An ultrasonic sensor at each front corner of an orchard vehicle watches the tree row. Please design what holds it.

Taking the sensor's centre as datum: its mounting face is 92 × 92 mm, with four M6 threads at ±36 both ways. It weighs 0.38 kg, sits behind its support, and looks out sideways in both directions. The only steel nearby is the end of a 12 mm cross plate. That end is vertical, 145 mm inboard, and spans from 173 to 23 mm below the centre, with 8 mm rounded corners. Support and plate share a middle plane.

Expect shocks of 10 g on rough ground, twigs, and pressure washing. Left and right are needed, 120 a year in all.

The cross plate ends 23 mm below the sensor's centre, so the support has to reach it low down. I cut a flat 8 mm S355 plate in the shape of a flag: a 96 × 104 mm pad in front of the sensor, and an arm along its bottom edge that runs inboard to the plate's end.

The arm is 14 mm high and flares to 30 mm at the weld. At 10 g the sensor and the pad, 1.0 kg together, pull with 98 N. Sideways to the plate, over about 120 mm, that gives 11.8 Nm on a section of 149 mm³, or 79 MPa. The pull acts 45 mm above the arm's middle, so it also twists the arm with 4.4 Nm; that is 21 MPa of shear, and 87 MPa in all. At the flared weld it is about 47 MPa, which leaves plenty for fatigue.

Four 6.6 mm holes take the M6 screws. Nothing is folded and nothing stands out beside the sensor, so both its views stay open. Because the piece is flat and sits in the cross plate's middle plane, turning it round makes the other hand, and one drawing serves both corners.

CAD program (CadQuery, mm):

```python
"""Sensor bracket, right hand. Seen from the front, the origin is the sensor's centre; y = 0 is the plate's middle plane, and the sensor lies toward +y."""

import cadquery as cq

STRAP = 8
RAIL = (60, 100, STRAP)
RAIL_X = 305
SENSOR_AT, SENSOR_SCREWS = (480, 778), (-36, 36)

root = RAIL_X + RAIL[0] / 2 - SENSOR_AT[0]

result = (
    cq.Workplane("XZ")
    .polyline([(root, -68), (root + 20, -52), (48, -52), (48, 52), (-48, 52), (-48, -38), (root, -38)])
    .close()
    .pushPoints([(x, z) for x in SENSOR_SCREWS for z in SENSOR_SCREWS])
    .circle(6.6 / 2)
    .extrude(STRAP / 2, both=True)
    .edges(cq.selectors.NearestToPointSelector((root + 20, 0, -52)))
    .fillet(10)
    .edges(cq.selectors.BoxSelector((-49, -1, -53), (49, 1, -37)) + cq.selectors.BoxSelector((-49, -1, 51), (49, 1, 53)))
    .edges("|Y")
    .fillet(5)
)
```
